Each bar takes 20 A from a screw terminal to a soldered pad inside a 460 V relay. Use the module's fixing screw as y 0 and the pad's top as z 0. The pad is 14.4 mm wide and runs from y −13.3 to −7.1. An earthed sleeve, 6 mm across, stands at y 0 in a plastic tube with a 6.6 mm bore. The bar crosses the wall of a moulded frame from y −4.8 to −3.6, where the mould parts at z 2.7. The M4 terminal screw is at y 10.5, and its 7 mm square nut has its top at z 6.2. The frame is moulded round the bar first, and the nut must still drop in from above afterwards. Wires are clamped on the bar over the nut. Yearly need: 200,000.

The bar must pass an earthed screw, change level twice and let a nut in under it. One stamped strip of tinned copper ETP, 14.4 × 1 mm, does all three.

An 8.4 mm slot splits the bar into two legs round the fixing screw. Each leg is 3 mm wide, so 20 / (2 × 3 × 1) = 3.3 A/mm². The slot's edge stays 1.2 mm from the sleeve, and 0.9 mm of that is plastic.

The legs end in two flat feet on the pad, each about 3.5 mm long. They crank up at 45° to the mould's parting level, so the mould can close on flat strip. Past the screw the bar rises again to the nut's top.

The terminal seat stands upright during moulding, which leaves the nut pocket open. It is folded down over the nut later, with an inside radius of 0.8 mm, and has a 4.5 mm hole for the screw.

CAD program (CadQuery, mm):

```python
"""Terminal bar, drawn folded. Its seat stands upright in the mould, and is folded down over the nut afterwards.

Here y counts from the module's middle and z from the heat sink's face:
the fixing screw is at y = MOUNT_Y, and the pad's top at z = CHIP_Z.
"""

from math import pi, tan
import cadquery as cq

MOUNT_Y = 23.8
M4_CLEAR = 4.5
TERMINAL_Y = 34.3
PASTE_T = 0.1
PLATE_T = 3
CERAMIC_T = 0.63
FOIL_T = 0.3
BAR_W, BAR_T, BAR_R, BAR_Z, BAR_FORK, BAR_CORNERS = 14.4, 1, 0.8, 10.5, 8.4, (0.5, 1.5)
BAR_TOE_Y, BAR_CRANK_Y, BAR_RISER_Y, BAR_END_Y = 11.2, 15.2, 29.3, 38.3
STRIP_Z = 7
FRAME_Z = PASTE_T + PLATE_T
CERAMIC_Z = FRAME_Z + FOIL_T
PAD_Z = CERAMIC_Z + CERAMIC_T
CHIP_Z = PAD_Z + FOIL_T

half = BAR_T / 2
miter = half * tan(pi / 8)  # shift of the corners at the 45 degree crank
crank_end_y = BAR_CRANK_Y + STRIP_Z - CHIP_Z - half

# corners of the section (y, z), from toe to end
under = [
    (BAR_CRANK_Y + miter, CHIP_Z),
    (crank_end_y + miter, STRIP_Z - half),
    (BAR_RISER_Y + half, STRIP_Z - half),
    (BAR_RISER_Y + half, BAR_Z),
]
over = [
    (BAR_CRANK_Y - miter, CHIP_Z + BAR_T),
    (crank_end_y - miter, STRIP_Z + half),
    (BAR_RISER_Y - half, STRIP_Z + half),
    (BAR_RISER_Y - half, BAR_Z + BAR_T),
]

bar = (
    cq.Workplane("YZ")
    .polyline([
        (BAR_TOE_Y, CHIP_Z), *under, (BAR_END_Y, BAR_Z),
        (BAR_END_Y, BAR_Z + BAR_T), *reversed(over), (BAR_TOE_Y, CHIP_Z + BAR_T),
    ])
    .close()
    .extrude(BAR_W / 2, both=True)
)

# the bends turn up and down by turns, so inside and outside corners alternate
inside = under[1::2] + over[0::2]
outside = under[0::2] + over[1::2]
for radius, corners in ((BAR_R, inside), (BAR_R + BAR_T, outside)):
    for y, z in corners:
        bar = bar.edges(cq.selectors.NearestToPointSelector((0, y, z))).fillet(radius)

bar = bar.edges("|Z").edges(">Y").fillet(BAR_CORNERS[1])
bar = bar.edges("|Z").edges("<Y").fillet(BAR_CORNERS[0])

# two cranked legs pass the module screw
fork = (
    cq.Workplane("XY")
    .center(0, BAR_TOE_Y)
    .slot2D(2 * (MOUNT_Y - BAR_TOE_Y) + BAR_FORK, BAR_FORK, 90)
    .extrude(BAR_Z)
)
bar = bar.cut(fork)

result = bar.faces(">Z").workplane(origin=(0, TERMINAL_Y, 0)).hole(M4_CLEAR)
```
